- This pinion drives a servo's output gear and carries the wheel that drives it.
- It turns on a fixed, hardened pin, 2 mm in diameter, between two bronze thrust faces 9.1 mm apart. The lower one is the datum.
- Output gear: 32 teeth, module 0.5, 25° pressure angle, profile shift −0.3, at 10.85 mm centres, from 3.6 to 9.0 mm above the datum. The reduction must be at least 2.9.
- Wheel: 15.5 mm in diameter and 3.1 mm thick, between 0.2 and 3.3 mm above the datum. It brings in 2.5 N·m at stall and must not slip.
- The output gear then carries 6.9 N·m, in either direction. Greased; up to 291 rpm.
- Make 10,000 a year.

Eleven teeth against 32 give 2.91:1. A profile shift of +0.5 thickens their roots and leaves 1.36 mm of steel between root and bore, more than the tooth's height.

The tooth load is 6.9 N·m/8.07 mm = 855 N. Over 5.4 mm of face that is 317 MPa, or about 1,100 MPa with a form factor of 3.5. Hardened 420 stainless yields at about 1,450 MPa.

The same teeth run the whole 8.9 mm length. Over the lowest 3.2 mm they are cut down to 5.6 mm diameter, and this stub presses into a matching toothed hole in the wheel. The 2.5 N·m then bears on eleven short flanks at about 70 MPa. The stub's end stands 0.1 mm out of the wheel and is the thrust face.

The length leaves 0.2 mm of end play, and the reamed bore is 2.03 mm. The blank is turned and hobbed, then hardened and ground on the stub.

The model, in build123d:

```python
"""Third gear pinion. z = 0 is the stub's end, 0.1 mm above the lower thrust face when the end play is shared equally."""

import math
from collections import namedtuple
from build123d import *

Gear = namedtuple("Gear", "module teeth shift addendum pressure backlash")  # the backlash comes off each tooth
STRONG = (25, 0.015)
PINION_3 = Gear(0.5, 11, 0.5, 0.9, *STRONG)
HOB_CORNER = 0.25
FACE_3 = 3.1
STUB_3 = 5.6
STUB_CHAMFER = 0.2
STUB_PROUD = 0.1  # the third pinion's stub stands out of its wheel and is the gear's thrust face
PINION_3_L = 8.9
BREAK = 0.1
GEAR_BORE = 2.03


def half_section(*points):
    """Half the section of a round piece, from (radius, height) corners."""
    with BuildSketch(Plane.XZ) as section:
        with BuildLine():
            Polyline(*points, close=True)
        make_face()
    return section.sketch


def tip_radius(gear):
    return gear.module * (gear.teeth / 2 + gear.shift + gear.addendum)


def root_radius(gear):
    return gear.module * (gear.teeth / 2 + gear.shift - 1.25)


def flank(gear, outer):
    """(radius, half the tooth's angle) from the root circle out to a radius: the fillet that the hob's corner leaves, then the involute."""
    pitch, corner, pressure = gear.module * gear.teeth / 2, HOB_CORNER * gear.module, math.radians(gear.pressure)
    half = gear.module * (math.pi / 4 + gear.shift * math.tan(pressure)) - gear.backlash / 2
    deep = pitch - root_radius(gear) - corner
    aside = half + deep * math.tan(pressure) + corner / math.cos(pressure)
    points = []
    for lean in map(math.radians, (0, 20, 40, 58)):
        across, up = deep * math.tan(lean) + corner * math.sin(lean), pitch - deep - corner * math.cos(lean)
        points.append((math.hypot(across, up), (aside + deep * math.tan(lean)) / pitch - math.atan2(across, up)))
    base = pitch * math.cos(pressure)
    start = max(base, points[-1][0])
    for radius in (start + (outer - start) * k / 4 for k in (1, 2, 3, 4)):
        roll = math.acos(base / radius)
        points.append((radius, half / pitch + math.tan(pressure) - pressure - math.tan(roll) + roll))
    return points


def toothed(gear, outer):
    """A spur gear's outline out to a radius, with a tooth on +x."""
    side, pitch = flank(gear, outer), 2 * math.pi / gear.teeth
    at = lambda radius, angle: (radius * math.cos(angle), radius * math.sin(angle))
    rising, falling = [at(r, -half) for r, half in side], [at(r, half) for r, half in reversed(side)]
    root, root_half = side[0]
    with BuildLine() as tooth:
        Spline(*rising)
        ThreePointArc(rising[-1], (outer, 0), falling[0])
        Spline(*falling)
        ThreePointArc(falling[-1], at(root, pitch / 2), at(root, pitch - root_half))
    with BuildSketch() as outline:
        make_face([place * edge for place in PolarLocations(0, gear.teeth) for edge in tooth.edges()])
    return outline.sketch


def tooth_gaps(gear):
    """What the hob takes out of a blank."""
    with BuildSketch() as gaps:
        Circle(tip_radius(gear) + 1)
        add(toothed(gear, tip_radius(gear) + gear.module / 20), mode=Mode.SUBTRACT)
    return gaps.sketch


def pinion_outline(gear, length, stub_d, stub_l):
    """(radius, height) corners of a pinion's blank, from its stub at z = 0 to its free end."""
    tip, stub = tip_radius(gear), stub_d / 2
    return [(stub - STUB_CHAMFER, 0), (stub, STUB_CHAMFER), (stub, stub_l), (tip, stub_l), (tip, length - BREAK), (tip - BREAK, length)]


gear = PINION_3
length = PINION_3_L
stub_d = STUB_3
stub_l = STUB_PROUD + FACE_3

with BuildPart() as part:
    revolve(half_section((GEAR_BORE / 2, 0), *pinion_outline(gear, length, stub_d, stub_l), (GEAR_BORE / 2, length)), Axis.Z)
    extrude(tooth_gaps(gear), length, mode=Mode.SUBTRACT)

result = part.part
```
